Two satellite antennas ride on a bar on top of a robot's mast, each 660 mm from the bar's middle. Their mounts bring sockets 38.6 mm square and 60 mm deep, whose closed ends lie 580 mm from the middle, and each is held from above by an M8 screw at 545 mm. The mast's top has two M8 threads, 19.05 mm to each side of the middle, and the bar must be fixed to them from above. An antenna with its mount weighs about 1 kg; allow for a 2 g bump. Cables are tied along the bar, in sun and dust. Two a year.

The sockets ask for a square bar, and 38.1 mm T-slot profile slips into them with 0.5 mm of play. In aluminium 6063-T6 it is light at the top of the mast. Sawn to 1,160 mm, it reaches the bottom of both sockets.

Each antenna bends it with 2 x 9.81 x 0.64 = 13 N m at the mast's screw. With only a quarter of a solid bar's modulus, 2,300 mm³, that is under 6 MPa.

The heads of the mast's two screws lie in the bar's lower slot, behind its lips. To reach them, two 7 mm holes go down through the bar, 19.05 mm to each side of its middle: wide enough for the key, too small to weaken the bar much. The mounts' screws go into nuts in the upper slot. The ends are left as sawn, because the sockets cover them.

The model, in build123d:

```python
"""Crossbar. It runs along z from one end, so its middle is at z = 580; +y is up on the robot."""

from collections import namedtuple
from build123d import *

Series = namedtuple("Series", "cell slot lip room shoulder depth core thread access end_screw clip")
HEAVY = Series(cell=38.1, slot=8.2, lip=4, room=20, shoulder=6.2, depth=12.3, core=6.8, thread=8, access=7, end_screw=25, clip=(17, 1.6))  # 15 series
LIGHT = Series(cell=25.4, slot=6.5, lip=2.2, room=14.2, shoulder=3.4, depth=8.2, core=5, thread=6, access=5, end_screw=20, clip=(12.4, 1))  # 10 series
U, J = HEAVY.cell, LIGHT.cell
PROFILE_R = 3
LINE_W, LINE_DEPTH = 2.4, 0.25  # the fine lines beside each slot of the 15 series
CORNER_VOID, CORNER_VOID_AT, SKIN = 5, 14.4, 3.1  # hollows of the 15 series
CLEAR = {3: 3.4, 4: 4.5, 5: 5.5, 6: 6.6, 8: 9, 10: 11}
CHASSIS_L, CHASSIS_W, RAIL_Z = 1244.6, 838.2, 288
INNER_Y = CHASSIS_W / 2 - U
BAY_L, BAY_POST = 501, 254
BAY_X = (U / 2, BAY_L - U / 2)
AXLE_SHOULDER = -113
ARM_T = 10
WHEEL_OFFSET = ARM_T - AXLE_SHOULDER
HANGER_T = 20
NOSE_X = -203.2
NOSE_W = 6 * U
BEAM_OFFSET = (NOSE_W - U) / 2
BEAM_HOLE = 135  # from the front end of a nose beam
STEER_Y = -WHEEL_OFFSET - HANGER_T  # the shaft stands beside the wheel, and the tyre runs on the centreline
SPINE_Y = STEER_Y + BEAM_OFFSET  # a spine continues the right nose beam through the bay, and takes the nose's moment as bending
RACK_X, RACK_W, RACK_POST = (602, CHASSIS_L), 997, 377
RACK_BLOCK_L, RACK_BLOCK_HOLES, RACK_LEG_AT = 101.6, (46, 86), 1.5 * U
MAST_TOP = 1592
MAST_GAP = 0.5
MAST_Y = (U + MAST_GAP) / 2
MAST_PLATE_TOP = MAST_TOP - 2
BUFFER_H = 20
ANTENNA_X = 660
MOUNT_IN = 140
MOUNT_SOCKET = 60
BAR_L = 2 * (ANTENNA_X - MOUNT_IN + MOUNT_SOCKET)
Profile = namedtuple("Profile", "series cells length holes tapped")
BOTH = ("start", "end")
CROSS_L, MAST_L = 2 * INNER_Y, MAST_TOP - RAIL_Z - BUFFER_H


def through(places, way, d, cells=(0,)):
    return [(z, way, cell, d) for z in places for cell in cells]


BAY_RAIL_HOLES = [h for way in "xy" for h in through((U / 2, CHASSIS_W - U / 2), way, HEAVY.access)]
PROFILES = {
    "Side rail": Profile(HEAVY, 2, CHASSIS_L, through((*BAY_X, CHASSIS_L - U / 2), "x", HEAVY.access, (0, 1)) + through(BAY_X, "y", HEAVY.access), ()),
    "Cross member": Profile(HEAVY, 2, CROSS_L, [], BOTH),
    "Nose cross member": Profile(HEAVY, 2, CROSS_L, through((INNER_Y + SPINE_Y,), "x", CLEAR[8], (0, 1)), BOTH),
    "Mast cross member": Profile(HEAVY, 2, CROSS_L, through((INNER_Y + SPINE_Y, INNER_Y + MAST_Y), "x", CLEAR[8], (0, 1)), BOTH),
    "Spine": Profile(HEAVY, 2, BAY_L - 2 * U, [], BOTH),
    "Bay post": Profile(HEAVY, 1, BAY_POST, [], BOTH),
    "Bay side rail": Profile(HEAVY, 1, BAY_L - 2 * U, [], BOTH),
    "Bay front rail": Profile(HEAVY, 1, CHASSIS_W, BAY_RAIL_HOLES, ()),
    "Bay rear rail": Profile(HEAVY, 1, CHASSIS_W, BAY_RAIL_HOLES + through((CHASSIS_W / 2 + MAST_Y,), "x", CLEAR[8]), ()),
    "Nose beam": Profile(HEAVY, 3, U - NOSE_X, through((BEAM_HOLE,), "x", HEAVY.access, (2,)), ("start",)),
    "Rack block": Profile(HEAVY, 1, RACK_BLOCK_L, through(RACK_BLOCK_HOLES, "x", CLEAR[6]) + through((RACK_LEG_AT,), "y", HEAVY.access), ("start",)),
    "Rack leg": Profile(HEAVY, 1, 4 * U, through((U / 2, 1.5 * U), "x", CLEAR[8]), ("end",)),
    "Rack cross rail": Profile(LIGHT, 1, RACK_W, through((J / 2, RACK_W / 2, RACK_W - J / 2), "x", LIGHT.access) + through((J / 2, RACK_W - J / 2), "y", LIGHT.access), ()),
    "Rack side rail": Profile(LIGHT, 1, RACK_X[1] - RACK_X[0] - 2 * J, [], BOTH),
    "Rack post": Profile(LIGHT, 1, RACK_POST, [], BOTH),
    "Mast column": Profile(HEAVY, 2, MAST_PLATE_TOP - RAIL_Z, [], ()),
    "Mast slider": Profile(HEAVY, 2, MAST_L, [], BOTH),
    "Crossbar": Profile(HEAVY, 1, BAR_L, through(((BAR_L - U) / 2, (BAR_L + U) / 2), "y", HEAVY.access), ()),
}
Z = Vector(0, 0, 1)
CUT, LOW = Mode.SUBTRACT, (Align.CENTER, Align.CENTER, Align.MIN)


def rod_along(d, start, way, length, mode=Mode.ADD):
    with Locations(Plane(start, z_dir=way)):
        Cylinder(d / 2, length, align=LOW, mode=mode)


def cores(spec):
    return [(0, spec.series.cell * (k - (spec.cells - 1) / 2)) for k in range(spec.cells)]


def profile_section(spec):
    s, half = spec.series, spec.series.cell / 2
    floor = s.room / 2 - (s.depth - s.shoulder)
    side = [(1, s.slot / 2), (-s.lip, s.slot / 2), (-s.lip, s.room / 2), (-s.shoulder, s.room / 2), (-s.depth, floor)]
    middles = [y for _, y in cores(spec)]
    faces = [Location((way * half, y), 90 - 90 * way) for y in middles for way in (-1, 1)]
    faces += [Location((0, way * half * spec.cells), 90 * way) for way in (-1, 1)]
    line = 0.3 * s.cell
    with BuildSketch() as section:
        RectangleRounded(s.cell, s.cell * spec.cells, PROFILE_R)
        with Locations(*faces):
            Polygon(*side, *[(u, -v) for u, v in side[::-1]], align=None, mode=CUT)
            for v in (-line, line) if s is HEAVY else ():
                Polygon((-LINE_DEPTH, v), (LINE_DEPTH, v - LINE_W), (LINE_DEPTH, v + LINE_W), align=None, mode=CUT)
        with Locations(*cores(spec)):
            Circle(s.core / 2, mode=CUT)
        if s is HEAVY:
            with GridLocations(2 * CORNER_VOID_AT, 2 * (middles[-1] + CORNER_VOID_AT), 2, 2):
                RectangleRounded(CORNER_VOID, CORNER_VOID, 1, mode=CUT)
            quarter = [(half - SKIN, s.shoulder), (s.room / 2, s.shoulder), (floor, s.depth)]
            upper = quarter + [(-u, v) for u, v in quarter[::-1]]
            for y in middles[:-1]:
                with Locations((0, y + half)):
                    Polygon(*upper, *[(u, -v) for u, v in upper[::-1]], align=None, mode=CUT)
    return section.sketch


def cross_holes(spec):
    """Mouth, direction, diameter and depth of each hole across a profile."""
    w, h = spec.series.cell, spec.series.cell * spec.cells
    return [((w / 2, cores(spec)[cell][1], z), (-1, 0, 0), d, w) if way == "x" else ((0, h / 2, z), (0, -1, 0), d, h) for z, way, cell, d in spec.holes]


def end_threads(spec):
    """Mouth, direction and depth of each tapped core."""
    ends = {"start": (0, 1), "end": (spec.length, -1)}
    return [((x, y, ends[end][0]), (0, 0, ends[end][1]), spec.series.end_screw) for end in spec.tapped for x, y in cores(spec)]


name = "Crossbar"

spec = PROFILES[name]
section = profile_section(spec)
with BuildPart() as part:
    extrude(section, spec.length, dir=Z)
    for mouth, way, d, depth in cross_holes(spec):
        rod_along(d, mouth, way, depth, CUT)
    for mouth, way, depth in end_threads(spec):
        rod_along(spec.series.thread, mouth, way, depth, CUT)

result = part.part
```
